Six loose grating panels form the top of our cutting bed. They must not shift when sheet is dragged over them, yet one person has to free them quickly to cut thick plate. Design the border at the bed's front and rear ends, as one part for both.

Datum: the level steel frame on which the border stands, and the bed's centre line.

- Panels: 798 mm square, 25 mm high, two side by side, with their seam within 2 mm of the centre line.
- Side borders: 1600 mm apart.
- The panels are pushed back against the rear border from the front, by M6 x 16 button-head screws. That leaves 6 mm between the front border and the panels.

Sheet slides over the panels' tops and must not catch. Expect slag dust and spatter. The frame is painted after the border is on. 160 a year.

The border is a fence at the rear and a row of clamps at the front. Flat bar does both: S235, 20 x 6 mm, stood on edge, 1598 mm long and welded to the frame. That length leaves 1 mm at each end between the side borders. A bar of the full 1600 mm would have no play, and one sawn 1 mm long would not go in.

At 20 mm high it stays 5 mm below the panels' tops, so sliding sheet passes over it. At 6 mm thick it gives an M6 screw six turns of thread, enough to push a panel by hand.

Eight tapped holes at 200 mm pitch, from 700 mm left to 700 mm right, put four screws on each front panel and none on the seam. They are at half height. A 16 mm screw spends 6 mm in the bar and 6 mm in the gap, so its head stops 4 mm off the bar and can still be tightened.

The rear piece is the same, its holes unused, so there is only one part to stock. The threads are masked for painting.

The part in build123d (millimetres):

```python
"""End rim."""

from build123d import *

TILE = 800
RIM_T, RIM_H = 6, 20
CLAMPS = range(-700, 701, 200)
DOWN = (0, 0, -1)
BACK = (0, 1, 0)
LOW = (Align.CENTER, Align.CENTER, Align.MIN)
CUT = Mode.SUBTRACT


def facing(point, way, x=None):
    """A place whose z axis points along way."""
    return Plane(point, x_dir=x, z_dir=way).location


def drill(points, d, depth, way=DOWN, mode=CUT):
    with Locations(*[facing(p, way) for p in points]):
        Cylinder(d / 2, depth, align=LOW, mode=mode)


with BuildPart() as part:
    Box(2 * TILE - 2, RIM_T, RIM_H, align=LOW)  # 1 of play at each end, between the side borders
    drill([(x, -RIM_T / 2, RIM_H / 2) for x in CLAMPS], 6, RIM_T, BACK)

result = part.part
```
